- Job: carry one row of a small petrol engine's feet above the deck of a tracked tiller, so that the crankshaft lines up with the pivot of the tool arm.
- Heights from the deck's top: arm pivot 116 mm. The crankshaft lies 106 mm above the engine's feet.
- Engine foot: two M8 clearance holes 76 mm apart, foot 15 mm thick. The flat underside reaches 15 mm outward of the holes and is 102 mm long.
- Deck: 4 mm steel with matching holes. M8 x 40 bolts come up from below into locknuts 9.2 mm high.
- Load: half of a 24 kg engine and alternator set, its vibration at 3,600 rpm, and 13 N m of torque reaction across two rows 162 mm apart, about 80 N.
- Outdoors, with fuel, mud and hosing.
- 600 a year.

The height follows directly: 116 less 106 leaves 10 mm. A solid 10 mm plate gives this in one piece and cannot settle under the bolts as a folded channel could.

I laser-cut it from S235, which welds readily to the deck and is coated with it. The torque reaction of 80 N is trivial, so the bolts' clamping sets the outline. The pad is 24 by 100 mm, inside the foot's bearing area, with R5 corners.

Two 9 mm holes stand 76 mm apart. They leave 7.5 mm of steel both to the sides and to the ends.

The bolt length works out too. Deck, pad and foot make 4 + 10 + 15 = 29 mm, and the locknut brings it to 38.2 mm, so a 40 mm bolt passes right through the nut.

The part in FreeCAD (millimetres):

```python
"""Engine pad."""

import FreeCAD as App
import Part
from FreeCAD import Vector

CLEAR = {3: 3.4, 4: 4.5, 5: 5.5, 6: 6.6, 8: 9, 10: 11}  # clearance holes
SIDES = (-1, 1)
PAD = (24, 100, 10)  # engine pads
FEET_Y = (37, 113)


def holes(shape, size, places):
    """Round holes up through the shape."""
    return shape.cut([Part.makeCylinder(size / 2, PAD[2] + 2, Vector(x, y, -1)) for x, y in places])


PAD_HOLES = [(0, j * (FEET_Y[1] - FEET_Y[0]) / 2) for j in SIDES]

pad = Part.makeBox(PAD[0], PAD[1], PAD[2], Vector(-PAD[0] / 2, -PAD[1] / 2, 0))
corners = [e for e in pad.Edges if abs(e.Vertexes[0].Z - e.Vertexes[-1].Z) > 1]
pad = pad.makeFillet(5, corners)
pad = holes(pad, CLEAR[8], PAD_HOLES)

result = pad
Part.show(result)
```
